A worm wheel bends a prosthetic wrist, but must slip at 4 N m if someone leans on the hand. This hub carries the wheel through a bought tolerance ring and turns with an 8 mm steel shaft, which may be cross-drilled. Measure along the shaft from the middle of the hand, whose side plates stand 9 mm to each side. The wheel's toothed part reaches from −4 to +4. Its 14 mm bore runs from −7.6 to +4, and a lip of 12.56 bore closes the far end, to −8.8. The ring is 10 wide, 12.5 inside and 14 outside; it slips on the hub with a friction of about 0.15. It must not wander out, and the wheel must stay square while it turns. The joint is greased. One a year.

To hold 4 N m on a 6.25 mm radius the ring presses with 4 / (0.15 × 0.00625) = 4.3 kN, or 11 MPa on the seat, and it slides there under overload. That calls for a hard-wearing, greased seat, so the hub is 42CrMo4. Seat and bore are turned in one holding, which keeps the wheel true to the shaft.

The 12.5 mm seat ends at +2.5. There a 13.94 mm collar, 1.5 long, fills the mouth of the wheel's bore and shuts the ring in against the wheel's own lip. Collar and lip also guide the wheel at both ends while it slips. A 15 mm flange from +4 onward stops it on that side.

The hub is 17.8 long, so it fills the hand with 0.1 mm at each plate. A 2.5 mm cross hole at +6.4 pins it to the shaft. It lies in the flange, clear of the ring, where the wall is 3.5 mm thick. At 4 N m each side of the pin carries 4 / 0.008 = 500 N.

CAD program (build123d, mm):

```python
"""Flexion hub."""

import math
from build123d import *

SUNK_HEAD = 2.24
LEAD = 0.3
RUN = 0.06
DRILL_POINT = 0.3
FLEX_WIDTH = 8
FLEX_RING = (12.5, 14, 10)
HAND_IN = 9
HAND_SHAFT = 8
CROSS_PIN = 2.5
FLEX_PIN_Y = 6.4
CUT = Mode.SUBTRACT


def polar(r, angle, centre=(0, 0)):
    return centre[0] + r * math.cos(math.radians(angle)), centre[1] + r * math.sin(math.radians(angle))


def facing(at, out):
    """A place on a face, with its z out of the face."""
    return Location(Plane(at, z_dir=out))


def radial(r, angles, z):
    return [facing((*polar(r, a), z), (*polar(1, a), 0)) for a in angles]


def turned(*corners, mode=Mode.ADD):
    """Revolves a half section about z: corners (diameter, z), or (diameter, z, chamfer)."""
    points = []
    for k, corner in enumerate(corners):
        before, p, after = (Vector(c[0] / 2, 0, c[1]) for c in (corners[k - 1], corner, corners[(k + 1) % len(corners)]))
        points += [p + (q - p).normalized() * corner[2] for q in (before, after)] if len(corner) == 3 else [p]
    revolve(Face(Wire.make_polygon(points)), Axis.Z, mode=mode)


def hollowed(places, section):
    tool = Solid.revolve(Face(Wire.make_polygon([(d / 2, 0, z) for d, z in section])), 360, Axis.Z)
    add([place * tool for place in places], mode=CUT)


def drilled(places, d, depth, point=False, sunk=0, above=0):
    """Holes into a face; sunk: the size of the ISO 10642 screw whose head they take."""
    head = SUNK_HEAD * sunk
    mouth = [(0, above), (head + 2 * above, above), (d, (d - head) / 2)] if sunk else [(0, above), (d, above)]
    hollowed(places, [*mouth, (d, -depth), (0, -depth - DRILL_POINT * d * point)])


(seat, bore, width), half, face = FLEX_RING, HAND_IN - 0.1, FLEX_WIDTH / 2
with BuildPart() as hub:  # pinned to the shaft; the wheel sits on it by a tolerance ring
    turned((HAND_SHAFT, -half), (seat, -half, LEAD), (seat, face - 1.5), (bore - RUN, face - 1.5, LEAD), (bore - RUN, face), (bore + 1, face), (bore + 1, half, LEAD), (HAND_SHAFT, half))
    drilled(radial(8, [0], FLEX_PIN_Y), CROSS_PIN, 16)

result = hub.part
```
